This removable form gives a bait press the hollow side of a drop-shaped pellet, about 5 mm thick, and half a ringed grub; 0.8 mm line must leave uncut at the pellet's narrow end, the grub's thick end or its inner side. With z 0 where it meets the opposite form and x toward the nose, in mm, that form's pellet edge joins circles of radius 6.4 at (−3.6, 4.4) and 2 at (9.6, 4.4) with hollow flanks of 18, its pad lies 0.8 beyond z 0 with a ridge to z −1, and its 14 rings run from radius 1 at (−10.4, −3.6) through 3.2 at (0.2, −8.5) to 1.9 at (10, −7.4). The pocket is 26.8 wide, x −12.8 to 14.9, rim z −1.2, 0.9 ledge at z −3.2, floor z −7, a 0.25 catch 9 long each side at x 0; 100,000 a year, wet, under 50 N.

The pellet's hollow goes 4.4 mm below the meeting plane, which with the pad opposite makes a bait 5.2 mm thick. It runs from the drop-shaped edge down to a round, dished floor and opens all the way, so the part can be injection moulded in ABS without slides.

The 2 mm plate sits on the ledge. Below it the back follows both forms with about 1.6 mm of wall, which avoids thick sections that would sink. It reaches z = −6 mm and stays clear of the floor. A plain 1.6 mm disc with 50 N on a 4 mm spot would reach about 33 MPa, against a yield of 42.

The lips stand 1.2 mm above the plate to leave surplus dough room. Three notches, 0.9 mm wide and deep, pass the line below the meeting plane, so the opposite lip can stay flat. The plate is 0.04 mm oversize on each side to seal its pocket, with a rebate for each catch.

The model, in CadQuery:

```python
"""Deep insert."""

import math
import cadquery as cq

LENGTH = 100
HEAD_W = 30
CHEEK_R = 12.5
REACH = LENGTH - CHEEK_R
HEAD_WALL = 1.6
RIM_Z = -1.2
NOSE_BOW = 2.5
NOSE_R = 8.5
POCKET_X, POCKET_R = 58.2, 5
BARB_X, BARB_L, BARB_H = 71, 9, 0.25
BARB_T = 0.5
PLAY = 0.4
PLATE_T, FORM_WALL = 2, 1.6
LEAD_IN, LEAD_IN_H = 0.4, 0.7  # the plate's chamfer spreads the barbs
PLATE_TIGHT = 0.04  # a side: the plate is centred in its pocket and keeps dough out of it
NICK_X, NICK_Y, NICK_D = -12.1, 12.6, 3
LIP_W, GRUB_LIP_W, LIP_R = 1.1, 1, 0.35
EXIT_W, EXIT_DEPTH, SIDE_EXIT_RING = 0.9, 0.9, 7
PEAR_X, PEAR_Y, PEAR_R, PEAR_TIP_R, PEAR_L, PEAR_FLANK_R = -3.6, -4.4, 6.4, 2, 13.2, 18  # inside the lip
PEAR_DEPTH, FLOOR_R, FLOOR_X, FLOOR_STEP, FLOOR_DISH = 3.4, 5.5, -0.3, 0.4, 0.6
HALFWAY_INSET, HALFWAY_L = 0.4, 11  # the hollow at half its depth
RINGS = [(-10.4, 3.6, 1.0, 75), (-10.1, 4.6, 1.3, 65), (-9.4, 5.6, 1.6, 52), (-8.4, 6.5, 1.9, 40), (-7.0, 7.2, 2.3, 28),
         (-5.5, 7.8, 2.6, 18), (-3.7, 8.2, 2.9, 10), (-1.8, 8.4, 3.1, 4), (0.2, 8.5, 3.2, 0), (2.2, 8.4, 3.1, -2),
         (4.2, 8.3, 3.0, -5), (6.2, 8.0, 2.7, -8), (8.2, 7.7, 2.4, -10), (10.0, 7.4, 1.9, -10)]
RING_BULGE = 0.65  # half length of a ring, over its radius
FAR = 30  # reaches past the insert's depth or width


def pocket_plan(inset):
    """The pocket of a head, one wall inside its outline."""
    back, nose, y = POCKET_X - HEAD_WALL, REACH - NOSE_BOW, HEAD_W / 2
    head = (
        cq.Sketch()
        .segment((nose, y), (back, y))
        .segment((back, -y))
        .segment((nose, -y))
        .arc((REACH, 0), (nose, y))
        .assemble()
        .vertices("<X").fillet(POCKET_R + HEAD_WALL)
        .reset()
        .vertices(">X").fillet(NOSE_R)
        .reset()
    )
    return head.wires().val().offset2D(-HEAD_WALL - inset)[0]


def barbs(length):
    """The two low catches of a pocket. Their undersides slope at 45 degrees, to wedge the insert on to its ledge and strip off the core."""
    return (
        cq.Workplane("YZ", origin=(0, HEAD_W / 2 - HEAD_WALL, RIM_Z))
        .polyline([(-BARB_H, 0), (-BARB_H, -BARB_T), (BARB_H, -BARB_T - 2 * BARB_H), (BARB_H, 0)])
        .close()
        .extrude(length / 2, both=True)
        .mirror("XZ", union=True)
    )


def pear(grow=0, length=PEAR_L):
    """The pear's outline: a large and a small circle, joined by hollow flanks. Gives the ends and middles of its four arcs."""
    big, tip, flank = PEAR_R + grow, PEAR_TIP_R + grow, PEAR_FLANK_R - grow
    a, b = big + flank, tip + flank
    angle = math.acos((a**2 + length**2 - b**2) / (2 * a * length))
    centre = cq.Vector(a * math.cos(angle), a * math.sin(angle))
    belly, neck = centre * (big / a), centre + (cq.Vector(length, 0) - centre) * (flank / b)
    waist = centre + ((belly + neck) * 0.5 - centre).normalized() * flank
    points = [(belly.x, -belly.y), (-big, 0), (belly.x, belly.y), (waist.x, waist.y),
              (neck.x, neck.y), (length + tip, 0), (neck.x, -neck.y), (waist.x, -waist.y)]
    return [cq.Vector(PEAR_X + x, PEAR_Y + y) for x, y in points]


def arc_wire(points, z):
    """A closed wire of arcs at a height, from their ends and middles."""
    points = [cq.Vector(p.x, p.y, z) for p in points]
    arcs = zip(points[::2], points[1::2], points[2::2] + points[:1])
    return cq.Wire.assembleEdges([cq.Edge.makeThreePointArc(*arc) for arc in arcs])


def pear_hollow(grow=0):
    """The deep form: the pear at the lip runs down, through a shorter pear, into a round floor."""
    centre, r, floor_z = cq.Vector(PEAR_X + FLOOR_X, PEAR_Y), FLOOR_R + grow, -PEAR_DEPTH - grow
    top, halfway = pear(grow), pear(grow - HALFWAY_INSET, HALFWAY_L)
    # the floor's edge has one arc under each of the pear's four
    floor = [centre + (p - centre).normalized() * r for p in top]
    form = cq.Solid.makeLoft([
        arc_wire(top, RIM_Z - grow),
        arc_wire(halfway, (RIM_Z - PEAR_DEPTH) / 2 - grow),
        arc_wire(floor, floor_z),
    ])
    # the round floor is sunk a step further, and dished
    dish_edge = r - FLOOR_STEP
    dish_r = (dish_edge**2 + FLOOR_DISH**2) / (2 * FLOOR_DISH)
    half = math.asin(dish_edge / dish_r) / 2
    bottom = -FLOOR_STEP - FLOOR_DISH
    dish = (
        cq.Workplane("XZ", origin=(centre.x, centre.y, floor_z))
        .moveTo(0, 0)
        .lineTo(r - FLOOR_STEP / 2, 0)
        .lineTo(dish_edge, -FLOOR_STEP)
        .threePointArc((dish_r * math.sin(half), bottom + dish_r * (1 - math.cos(half))), (0, bottom))
        .close()
        .revolve(360, (0, 0, 0), (0, 1, 0))
    )
    return cq.Workplane(obj=form).union(dish)


def ring_planes():
    """Each ring's plane, with x along the grub, and its radius."""
    return [(cq.Plane(origin=(x, y, 0),
                      xDir=(math.cos(math.radians(heading)), math.sin(math.radians(heading)), 0),
                      normal=(0, 0, 1)), r)
            for x, y, r, heading in RINGS]


def grub_lip():
    """A smooth outline round the grub's rings, raised to the lip's height."""
    rings = ring_planes()
    left, right = ([at.toWorldCoords((0, way * (r + GRUB_LIP_W))) for at, r in rings[::2]] for way in (1, -1))
    tail, head = (at.toWorldCoords((way * (RING_BULGE * r + LIP_W), 0)) for (at, r), way in ((rings[0], -1), (rings[-1], 1)))
    outline = [(p.x, p.y) for p in (tail, *right, head, *left[::-1])]
    return (
        cq.Workplane("XY", origin=(0, 0, RIM_Z))
        .spline(outline, periodic=True, makeWire=True)
        .extrude(-RIM_Z)
    )


def insert_blank():
    """What both inserts share: the plate, the two lips and half of the grub."""
    plate = pocket_plan(-PLATE_TIGHT).moved(cq.Location((-BARB_X, 0, RIM_Z)))
    insert = (
        cq.Workplane("XY")
        .newObject([plate])
        .toPending()
        .extrude(LEAD_IN_H - PLATE_T)
        .faces("<Z").wires()
        .toPending()
        .extrude(-LEAD_IN_H, taper=math.degrees(math.atan(LEAD_IN / LEAD_IN_H)))
    )
    insert = insert.cut(barbs(BARB_L + PLAY))  # a rebate for each barb
    # a nick over the ledge takes a knife's point, to lever the insert out
    insert = insert.cut(cq.Workplane("XY", origin=(NICK_X, NICK_Y, 0)).circle(NICK_D / 2).extrude(FAR / 2, both=True))
    pear_lip = (
        cq.Workplane("XY")
        .newObject([arc_wire(pear(LIP_W), RIM_Z), arc_wire(pear(), RIM_Z)])
        .toPending()
        .extrude(-RIM_Z)
    )
    insert = insert.union(grub_lip()).union(pear_lip).edges(">Z").fillet(LIP_R)
    # the back follows the grub
    sections = [cq.Wire.assembleEdges([cq.Edge.makeCircle(r + FORM_WALL).moved(
                    cq.Plane(origin=at.origin, xDir=(0, 0, 1), normal=at.xDir).location)])
                for at, r in ring_planes()[1::2]]
    below = cq.Workplane("XY", origin=(0, 0, RIM_Z - PLATE_T)).rect(2 * FAR, 2 * FAR).extrude(-FAR)
    insert = insert.union(cq.Workplane(obj=cq.Solid.makeLoft(sections)).intersect(below))
    for at, r in ring_planes():
        ring = (
            cq.Workplane(at)
            .ellipseArc(RING_BULGE * r, r, 180, 360, startAtCurrent=False)
            .close()
            .revolve(360, (0, 0, 0), (1, 0, 0))
        )
        insert = insert.cut(ring)
    return insert


insert = insert_blank().union(pear_hollow(FORM_WALL)).cut(pear_hollow())
# notches for the line: both tips, and the inner side of the grub
(head, head_r), (side, side_r) = ring_planes()[-1], ring_planes()[SIDE_EXIT_RING]
for at, way in ((cq.Vector(PEAR_X + PEAR_L + PEAR_TIP_R, PEAR_Y), cq.Vector(1, 0, 0)),
                (head.toWorldCoords((RING_BULGE * head_r, 0)), head.xDir),
                (side.toWorldCoords((0, -side_r)), side.yDir * -1)):
    notch = (
        cq.Workplane(cq.Plane(origin=at + way * (LIP_W / 2), xDir=(0, 0, 1), normal=way))
        .slot2D(2 * EXIT_DEPTH, EXIT_W)
        .extrude(LIP_W, both=True)
    )
    insert = insert.cut(notch)

result = insert.mirror("XZ")  # it meets the shallow insert face to face
```
